A robot stands on a welded steel column that is bolted to a factory floor. The column's foot needs bracing against tilting.

- The column is an upright tube, 890 mm outside and 1,143 mm high.
- It stands on a flat ring, 1,400 mm outside and 20 mm thick.
- Eight floor anchors sit on a 1,260 mm circle, 45° apart. The braces stand midway between them, on top of the ring and against the tube. One of the eight places stays empty for cables.
- An anchor pulls with up to 22 kN. Beside the empty place a brace takes one and a half times that, 33 kN, acting 185 mm outside the tube.
- Brace and weld must stay on the ring.
- Indoors, dusty, painted with the column.
- 2,100 a year.

Without a brace, each 22 kN anchor would bend some 350 mm of the 20 mm ring at the tube: 22,000 × 185 / 23,300 = 175 MPa, reversing with every stop. An upright plate takes this moment in its own plane, where it is stiff.

I cut it by laser from 12 mm S235, which welds readily to the column. It runs 450 mm up the tube. At the tube 33 kN × 185 mm gives 6.1 kN m, and 12 × 450² / 6 = 405,000 mm³ brings that to 15 MPa.

Along the ring it reaches 240 mm, to a radius of 685 mm. That passes the anchor circle and leaves 15 mm of ring for the weld round its toe. The outer edge slopes from a 30 mm toe to a 68 mm top, as the moment falls away outward. The two outer corners are rounded by 3 mm, and the outline's edges are broken by 0.3 mm for the paint.

The part in CadQuery (millimetres):

```python
"""Foot gusset, drawn lying flat: x runs outward from the tube, y up from the ring, and z through the thickness."""

import cadquery as cq

EDGE_BREAK = 0.3  # brushed by hand onto the cut edges of sheets that are too large for the tumbler
GUSSET_T = 12
FOOT_GUSSET = [(0, 0, 0), (240, 0, 0), (240, 30, 3), (68, 450, 3), (0, 450, 0)]  # x, y, corner radius

sheet = cq.Workplane("XY").polyline([(x, y) for x, y, _ in FOOT_GUSSET]).close().extrude(GUSSET_T)
for x, y, radius in FOOT_GUSSET:
    if radius:
        sheet = sheet.edges("|Z").edges(cq.selectors.NearestToPointSelector((x, y, GUSSET_T / 2))).fillet(radius)

result = sheet.faces("|Z").edges().chamfer(EDGE_BREAK)
```
